Two slices of bread, end to end, ride up and down 63 mm in a toaster's slot on this support. Take the lowest point of the bread's seat as height zero and the chamber's middle as length zero. The support hangs from one end only, on a steel plate whose near face is at +135.5 mm; the plate is 37 mm wide there and reaches from −26 to +46 mm. On the way it passes the end wall at +127 mm, and its free end is steadied sideways by the far wall at −127 mm; both have upright slots 2 mm wide. Near its top, the slot at +127 mm is crossed by a 45° vee-shaped opening 28 mm wide, through which the raised support slides in lengthwise. Wire grids close to 15 mm either side of the centre at height 12. The floor is at −13.9 mm. Slices 12 to 30 mm thick should stand centred, and weigh up to 1.5 N together. Radiant heat reaches it from both sides, and it touches food. Yearly need: 400,000.

It touches bread in front of glowing heaters, so it is bare 430 stainless, 0.6 mm thick. Thin sheet on edge blocks little heat and passes the 2 mm slots with 0.7 mm each side.

The web is 9 mm high. With 1.5 N at mid-length it bends at the root with 1.5 × 135 = 200 N·mm, about 25 MPa, and the free end sinks about 0.4 mm.

Twelve fingers, 11 mm wide, are bent at 45° to left and right in turn. Together they form a vee 25 mm wide that brings a slice's foot to the middle; slices over 25 mm rest on the tips. The vee stays 2 mm or more inside the closed grids, and crumbs fall between the fingers.

At the fixed end the sheet grows to 24 mm high and turns 90° into a flange on the plate. That height spaces two spot welds well apart against the bending. A progressive die cuts and bends it all.

The part in CadQuery (millimetres):

```python
"""Shelf. Its fingers form a vee that leads the slice's foot to the middle; the tall root takes two welds."""

import math

import cadquery as cq

WALL_X = 127
PLATE_X = 135.5
SHELF_H = 10
SHELF_W = 25
SHELF_T = 0.6
SHELF_ROOT_H = 24
FINGER_W = 11
FINGER_PITCH = 20
FINGER_COUNT = 12
SIDES = (-1, 1)

half = SHELF_T / 2


def bend(sheet, inside, outside):
    """Round a sheet's corner, with inside radius SHELF_T, at the middles of its two edges."""
    sheet = sheet.edges(cq.selectors.NearestToPointSelector(inside)).fillet(SHELF_T)
    return sheet.edges(cq.selectors.NearestToPointSelector(outside)).fillet(2 * SHELF_T)


shelf = cq.Workplane("XY", origin=(-WALL_X - 5, 0, -SHELF_H)).box(
    2 * WALL_X + 8, SHELF_T, SHELF_H - 1, centered=(False, True, False)
)

root = (
    cq.Workplane("XY", origin=(0, 0, -SHELF_H))
    .polyline(
        [
            (WALL_X + 2, -half),
            (PLATE_X, -half),
            (PLATE_X, 9),
            (PLATE_X - SHELF_T, 9),
            (PLATE_X - SHELF_T, half),
            (WALL_X + 2, half),
        ]
    )
    .close()
    .extrude(SHELF_ROOT_H)
)
root_mid = SHELF_ROOT_H / 2 - SHELF_H
root = bend(root, (PLATE_X - SHELF_T, half, root_mid), (PLATE_X, -half, root_mid))
shelf = shelf.union(root)

# The finger leans out at 45 degrees
miter = half * math.tan(math.radians(22.5))
tip = half * math.sqrt(0.5)
finger = (
    cq.Workplane("YZ")
    .polyline(
        [
            (half, -3),
            (half, -miter),
            (SHELF_W / 2 + tip, SHELF_W / 2 - tip),
            (SHELF_W / 2 - tip, SHELF_W / 2 + tip),
            (-half, miter),
            (-half, -3),
        ]
    )
    .close()
    .extrude(FINGER_W / 2, both=True)
)
finger = bend(finger, (0, half, -miter), (0, -half, miter))
fingers = {1: finger, -1: finger.mirror("XZ")}

for k in range(FINGER_COUNT):
    x = (k - (FINGER_COUNT - 1) / 2) * FINGER_PITCH
    shelf = shelf.union(fingers[SIDES[k % 2]].translate((x, 0, 0)))

result = shelf
```
